A motion platform's base frame lies flat on a concrete floor. This member ties its central spine to a side rail and carries one rubber mount of the electrics tray.

- Measured from the frame's centreline, it reaches from the spine's face at 15 mm to the side rail's inner face at 920 mm. Both neighbours are steel, 30 mm wide and 40 mm high, and are met squarely.
- Its top must be level with theirs.
- The mount stands 455 mm from the centreline. Its M6 stud reaches 18 mm down, and nobody can get at the underside.
- The mount carries about 150 N. Where the floor is hollow, a fitter may step on the middle: 1 kN.
- Indoors. 80 a year.

The gap between the two faces is 905 mm, so I saw 40 × 30 mm S235 tube to that length, square at both ends, and weld it in. Stock tube needs no tooling and brings the top level with its neighbours.

The wall is 2.5 mm. A 1 kN step in mid span gives 1,000 × 905 / 4 = 226 N m. The mount's hole lies close by and leaves a section modulus of about 2,700 mm³, so that is 84 MPa, well inside S235.

The mount's stud needs a thread in a closed tube, so I drill one 9 mm hole in the upper wall for a blind rivet nut M6. It lies 440 mm from the spine's end. The wall suits a nut made for sheet up to 3 mm, and the 35 mm of room inside takes the stud. The hole goes through the upper wall only.

The model, in CadQuery:

```python
"""Cross rail. Origin in the middle of the tube, 467.5 mm from the frame's centreline; x runs along the tube, away from the spine, and z up."""

import cadquery as cq

BASE_W = 1900
TUBE_W, BASE_H, TUBE_R = 30, 40, 4
TUBE_WALL = 2.5
RIVET_NUT_D = 9
CROSS_MOUNT = 455

BASE_INSIDE = BASE_W / 2 - TUBE_W
MOUNT_HOLE = CROSS_MOUNT - (BASE_INSIDE + TUBE_W / 2) / 2

height, length = BASE_H, BASE_INSIDE - TUBE_W / 2

inside = (
    cq.Workplane("XY")
    .box(length, TUBE_W - 2 * TUBE_WALL, height - 2 * TUBE_WALL)
    .edges("|X")
    .fillet(TUBE_R - TUBE_WALL)
)
part = (
    cq.Workplane("XY")
    .box(length, TUBE_W, height)
    .edges("|X")
    .fillet(TUBE_R)
    .cut(inside)
)
rivet_nut_hole = (
    cq.Workplane("XY", origin=(MOUNT_HOLE, 0, height / 2))
    .circle(RIVET_NUT_D / 2)
    .extrude(-2 * TUBE_WALL)
)

result = part.cut(rivet_nut_hole)
```
